Each spectrophotometer has three concave mirrors, 25 mm across and 5 mm thick at the centre, that need a holder between the glass and an upright post, adjustable in tilt and by 1 mm either way in focus. With the post's face as datum, the glass's back lies 7 mm in front; three M3 screws on a 21 mm circle reach 5.5 mm past the face and pull, while three M3 adjusters on the same circle, 40 degrees round from them, push. One mirror works in the full ultraviolet light of a flash lamp under a ceiling 16 mm above its centre, so nothing there may shine; 3,000 holders a year.

Pull and push both act on the holder's floor, so the floor's thickness comes first. It is 6 mm: with the glass 7 mm from the post this leaves the 1 mm of backward travel. The screws then enter 5.5 - 1 = 4.5 mm, and 5.5 mm at the end of the travel, so they never touch the glass.

The mirror is bonded into a recess 25.2 mm wide and 3 mm deep. That gives 0.1 mm all round for adhesive, and the 5 mm glass stands out of the rim, which therefore shades none of it. The outside diameter of 29 mm leaves a 1.9 mm rim and stays 16 - 14.5 = 1.5 mm below the ceiling. The floor has a 7 mm hole in its centre.

Everything but the three M3 threads is round, so the cell is turned from 6061-T6 bar and the threads are made in a jig. Black anodising keeps it from reflecting the lamp.

The model, in CadQuery:

```python
"""Small mirror cell: z = 0 is its back, 1 mm in front of the post's face at mid-travel; z points away from the post."""

import cadquery as cq

SMALL = dict(d=25, floor=6, bore=7)
pull = dict(radius=10.5, startAngle=270, angle=360, count=3)

high = SMALL["floor"] + 3

ring = (
    cq.Workplane("XY")
    .circle((SMALL["d"] + 4) / 2)
    .circle(SMALL["bore"] / 2)
    .extrude(high)
)

cell = (
    ring.faces(">Z")
    .workplane(origin=(0, 0, high))
    .hole(SMALL["d"] + 0.2, high - SMALL["floor"])
    .polarArray(**pull)
    .circle(3 / 2)
    .cutThruAll()
)

result = cell
```
